In the flooded bow of a survey submarine, a dry tube 150 mm in diameter and about 290 mm long lies inside a round skin of 184 mm inside diameter, and the gap between them should give at least 0.85 kg of lift in sea water at 300 m. Angles are about the tube's axis: at the top, 78° are free on each side of the centre line before the latches begin, and at the bottom 90° are free between two sonar arrays. One shape should serve all fourteen places, 140 pieces a year, and the skin has to slide on afterwards.

One segment has to suit the narrowest place, 78°, so it spans 74°. Its inner radius of 75.05 mm sits on the tube with only room for adhesive, and its outer radius of 91.3 mm leaves 0.7 mm under the skin.

The material is rigid closed-cell foam of 250 kg/m³, a grade made for 300 m; soft foam would be crushed and lose its lift. Each block is 50 mm long, so several stand in a row along the tube and a row can stop short of an obstacle. The volume is 1,746 mm² x 50 mm = 87.3 cm³, which lifts 87.3 x (1.025 - 0.25) = 68 g. Fourteen give 0.95 kg.

The outline is the same through the whole thickness, so it is milled from flat 50 mm board in one set-up, with no mould.

The model, in CadQuery:

```python
"""Saddle float."""

from math import cos, radians, sin
import cadquery as cq

HULL_R = 95
WALL = 3  # formed fairing
FLOAT_T = 50
SADDLE_ARC = 74
CAP = (75, 71.5, 37, 14, 62, 11, 19)


def around(r, angle):
    """A point on a round piece, so many degrees from its y."""
    return (r * sin(radians(angle)), r * cos(radians(angle)))


def sector(inner, outer, arc):
    return (
        cq.Workplane("XY")
        .moveTo(*around(inner, -arc / 2))
        .lineTo(*around(outer, -arc / 2))
        .threePointArc(around(outer, 0), around(outer, arc / 2))
        .lineTo(*around(inner, arc / 2))
        .threePointArc(around(inner, 0), around(inner, -arc / 2))
        .close()
    )


def saddle_float_sketch():
    return sector(CAP[0] + 0.05, HULL_R - WALL - 0.7, SADDLE_ARC)


result = saddle_float_sketch().extrude(FLOAT_T)
```
